An 8 mm propeller shaft leaves an underwater vehicle's tail through this housing, which holds its bearings and seals against 1.0 MPa at 2,000 rpm and 30 N of forward thrust. Distances run aft from the tail's inner step face, which has four M3 threads on a 41 mm circle: a 30 mm bore ends at 62 mm and has a pressure-test port in a widened stretch from 10 to 20 mm, and the 20 mm propeller hub starts at 74 mm. Two 22 x 7 mm bearings with a 43 mm spacer between them start at -5 mm under a flat retaining plate, and two shaft seals, 16 x 5 and 18 x 5 mm, with a circlip for an 18 mm bore, go in from aft; one housing per vehicle, 30 a year.

Shaft, bearings and seals come out forward as one unit, so the housing is a 29.95 mm sleeve with a 50 x 5 mm flange on the step face. The sea pushes it off that face: 707 mm² at 1.0 MPa plus thrust is 0.74 kN, or 185 N for each M3 screw.

Two O-ring grooves, at 7 and 56 mm, lie on either side of the test port, so both rings can be checked at once. Their 2 mm cord is squeezed 22%.

The 22 mm bearing bore ends on a shoulder at 52 mm, which makes the bearing stack level with the flange for the retaining plate. From aft, the bore steps from 18 to 16 mm. Each seal thus has its own shoulder, and a circlip groove lies behind the outer one. The last 6 mm taper to 23 mm towards the hub, and the housing ends 2 mm short of it.

It is turned from 6061-T6 and hard anodised.

The part in OpenSCAD (millimetres):

```openscad
// Shaft cartridge. Its axis is x, which runs forward; the tail's step face lies at x = -120, so d mm aft of it is x = -120 - d.

$fn = 96;
eps = 0.01;

CLEAR_3 = 3.4;
CARTRIDGE_STEP = -120;
CARTRIDGE_SCREWS = 41;  // pitch circle
FRONT_BEARING = -115;
AFT_BEARING = -165;
BEARING_WIDTH = 7;  // 608
CARTRIDGE_END = -192;
CARTRIDGE_FLANGE = 50;
CARTRIDGE_D = 29.95;
CARTRIDGE_RELIEF = [-174, 17];
LIP_SEALS = [[-176, 16], [-182, 18]];
LIP_SEAL_WIDTH = 5;
SEAL_CLIP_X = LIP_SEALS[1][0] - LIP_SEAL_WIDTH - 0.2;
SEAL_CLIP_D = 19;
SEAL_CLIP_GROOVE = 1.1;  // DIN 472 size 18

// Profile of a stepped shaft or bore from [start, diameter] pairs, with its open corners chamfered.
// Its points are [radius, position along the axis].
function stepped(steps, end, edge = 0.4, inside = false, ends = [true, true]) =
    let (way = inside ? -1 : 1, n = len(steps))
    [for (i = [0 : n - 1])
        let (
            start = steps[i][0],
            d = steps[i][1],
            stop = i + 1 < n ? steps[i + 1][0] : end,
            first = i > 0 ? min(edge, way * (d - steps[i - 1][1]) / 4) : (ends[0] ? edge : 0),
            last = i + 1 < n ? min(edge, way * (d - steps[i + 1][1]) / 4) : (ends[1] ? edge : 0)
        )
        each concat(
            first > 0 ? [[d / 2 - way * first, start], [d / 2, start - first]] : [[d / 2, start]],
            last > 0 ? [[d / 2, stop + last], [d / 2 - way * last, stop]] : [[d / 2, stop]]
        )
    ];

// The same profile from its other end.
function backward(profile) = [for (i = [len(profile) - 1 : -1 : 0]) profile[i]];

CARTRIDGE_OUTSIDE = concat(
    stepped([[FRONT_BEARING, CARTRIDGE_FLANGE], [CARTRIDGE_STEP, CARTRIDGE_D]], -186, ends = [true, false]),
    [[11.5, CARTRIDGE_END]]
);
BEARING_BORE = stepped(
    [[FRONT_BEARING, 22], [AFT_BEARING - BEARING_WIDTH, CARTRIDGE_RELIEF[1]]],
    CARTRIDGE_RELIEF[0], 0.5, true, [true, false]
);
CARTRIDGE_INSIDE = concat(
    BEARING_BORE,
    stepped(concat([[CARTRIDGE_RELIEF[0], 12]], LIP_SEALS), CARTRIDGE_END, 0.5, true, [false, true])
);
CARTRIDGE_GROOVES = [for (x = [-127, -176]) [x, 2.65, 13.45]];

// Revolves what lies between two profiles, and cuts grooves (middle, width, root radius) in its outside.
module turned(outside, inside, grooves = []) {
    rotate_extrude()
        difference() {
            polygon(concat(outside, backward(inside)));
            for (g = grooves)
                translate([g[2], g[0] - g[1] / 2])
                    square([3, g[1]]);
        }
}

module cartridge() {
    // z along the hull
    rotate([90, 0, 90])
        difference() {
            turned(CARTRIDGE_OUTSIDE, CARTRIDGE_INSIDE, CARTRIDGE_GROOVES);

            // flange screws
            for (a = [45 : 90 : 315])
                rotate([0, 0, a])
                    translate([CARTRIDGE_SCREWS / 2, 0, CARTRIDGE_STEP - eps])
                        cylinder(d = CLEAR_3, h = FRONT_BEARING - CARTRIDGE_STEP + 2 * eps);

            // seal clip groove
            translate([0, 0, SEAL_CLIP_X - SEAL_CLIP_GROOVE])
                cylinder(d = SEAL_CLIP_D, h = SEAL_CLIP_GROOVE);
        }
}

cartridge();
```
